Two of these hold a handlebar to the rear face of an 8 mm aluminium plate; a person pulls himself up on it. The bar is a plain tube, 20 mm in diameter. Its axis is horizontal, 14 mm behind the plate's face and 4 mm below the plate's top edge.

For each clamp the plate has two M4 threads, 10 mm apart side by side, 15 mm below the bar's axis. Nothing may come out of the plate's front. A housing stands 11 mm to one side of the midpoint between the threads.

With one hand pulling, the nearer clamp takes 1.15 kN straight down. The bar must not turn or slide, yet has to come out for service. We need four a year.

A slit collar grips the tube without drilling it. The block is 40 x 28 x 20 mm: 28 puts the bar's axis 14 mm from the plate and leaves 4 mm of wall round the bore, and 20 clears the housing by 1 mm.

The slit, 1.5 mm wide, runs from the bore to the top, where one M4 screw draws it shut into a thread in the front half. Two more M4 screws pass below the bar into the plate; at 35 mm long they stop 1 mm short of its front.

The load tips the clamp about the lower end of its flat face, where the corner's 1.5 mm radius begins, 3.5 mm below those screws: 1,150 x 14 / 3.5 = 4.6 kN, or 2.3 kN each, well inside the preload of a 12.9 screw. 6061 is strong enough. Outline and bore are milled from one side, so they stay square.

CAD program (CadQuery, mm):

```python
"""Handlebar clamp. A slit collar round the bar, which runs along z; x points up, and the face at +y stands on the plate."""

import cadquery as cq

CLEAR = {2: 2.4, 2.5: 2.9, 3: 3.4, 4: 4.5, 5: 5.5, 6: 6.6}
BAR_D = 20
BAR_BACK = 14
CLAMP_L = 40
CLAMP_W = 20
CLAMP_SCREW_Y = 15
CLAMP_GAP = 1.5

clamp = (
    cq.Workplane("XY")
    .box(CLAMP_L, 2 * BAR_BACK, CLAMP_W)
    .edges("|Z")
    .fillet(1.5)
    .faces(">Z")
    .workplane()
    .hole(BAR_D)
)

clamp = (
    clamp.copyWorkplane(cq.Workplane("XZ"))
    .pushPoints([(-CLAMP_SCREW_Y, -CLAMP_W / 4), (-CLAMP_SCREW_Y, CLAMP_W / 4)])
    .circle(CLEAR[4] / 2)
    .cutBlind(BAR_BACK, both=True)
    .copyWorkplane(cq.Workplane("XZ"))
    .pushPoints([(CLAMP_SCREW_Y, 0)])
    .circle(2)
    .cutBlind(BAR_BACK, both=True)
    .copyWorkplane(cq.Workplane("XZ"))
    .pushPoints([(CLAMP_SCREW_Y, 0)])
    .circle(CLEAR[4] / 2)
    .cutBlind(BAR_BACK)
)

clamp = (
    clamp.copyWorkplane(cq.Workplane("XY"))
    .pushPoints([(CLAMP_L / 2, 0)])
    .rect(CLAMP_L, CLAMP_GAP)
    .cutBlind(CLAMP_W, both=True)
)

result = clamp
```
